Upper left longitudinal of a rover's welded steel frame. Distances run back from the frame's front face; heights run down from the side plate's top edge.
- It joins the outer face of a 6 mm side plate, from 0 to 1,092 mm.
- A sheet body hangs outside it, its inner face 40 mm from the plate. A seal needs 5 mm in between.
- Two 30 mm posts of a robot arm stand on it at 22 and 136 mm, centred 12 mm out from the plate. Each pulls or pushes with up to 5.4 kN.
- Rubber mounts of an electronics tray sit on top at 203, 608 and 953 mm, 17.5 mm out, with M5 studs 8 mm long.
- A fender is held from outside by M5 screws: at 48 and 708 mm, 17.5 mm down; at 178 and 888 mm, in pairs 9.5 and 25.5 mm down. Each pulls with up to 800 N.
- Outdoor use, coated. 50 a year.

The arm's posts set the section. They push and pull close to the side plate, so I want a closed profile with one wall right beside it. A 35 mm square tube fills the space up to the seal. Each post then stands over the tube's inner wall, which passes the force into the plate by its weld.

The wall is 5 mm. That gives an M5 screw six turns of thread in the steel itself, so no nuts are needed inside a tube that can't be reached after welding. Three threads in the top take the tray's mounts and six in the outer face take the fender.

The material is S235, like the plate it is welded to. The tube is sawn to 1,092 mm and drilled and tapped. It needs no bending or milling.

The model, in FreeCAD:

```python
"""Left rail. x runs outward and z up from the tube's middle, which lies 17.5 out from the side plate and 17.5 below its top edge; y runs back, and the front end is at y = -408."""

import FreeCAD as App
import Part
from FreeCAD import Vector

X = Vector(1, 0, 0)
Z = Vector(0, 0, 1)


def drill(points, d, out):
    """Holes from the tube's middle out through one wall."""
    return [Part.makeCylinder(d / 2, RAIL, point, out) for point in points]


BODY_FRONT = -416
SHEET = 3
TUB_TOP = 404
TUB_REAR = 684
RAIL = 35
RAIL_WALL = 5
BODY_PLAY = 5
FRAME_FRONT = BODY_FRONT + SHEET + BODY_PLAY
MOUNT_YS = (-205, 200, 545)
FENDER_SCREW_YS, STAY_YS, FENDER_SCREW_Z, STAY_PITCH = (-360, 300), (-230, 480), TUB_TOP - RAIL / 2, 16
FENDER_FIXINGS = [(y, FENDER_SCREW_Z) for y in FENDER_SCREW_YS] + [(y, FENDER_SCREW_Z + s * STAY_PITCH / 2) for y in STAY_YS for s in (-1, 1)]


def rounded_bar(size, radius, start, end):
    """A square bar along y with rounded long edges."""
    bar = Part.makeBox(size, end - start, size, Vector(-size / 2, start, -size / 2))
    long_edges = [e for e in bar.Edges if abs(e.Vertexes[0].Y - e.Vertexes[1].Y) > 1]
    return bar.makeFillet(radius, long_edges)


def box_tube(size, wall, start, end):
    outer = rounded_bar(size, wall + 1, start, end)
    inner = rounded_bar(size - 2 * wall, 1, start, end)
    return outer.cut(inner)


side = 1

rail = box_tube(RAIL, RAIL_WALL, FRAME_FRONT, TUB_REAR)
holes = drill([Vector(0, y, z - FENDER_SCREW_Z) for y, z in FENDER_FIXINGS], 5, X * side)
holes += drill([Vector(0, y, 0) for y in MOUNT_YS], 5, Z)
for hole in holes:
    rail = rail.cut(hole)

result = rail
Part.show(result)
```
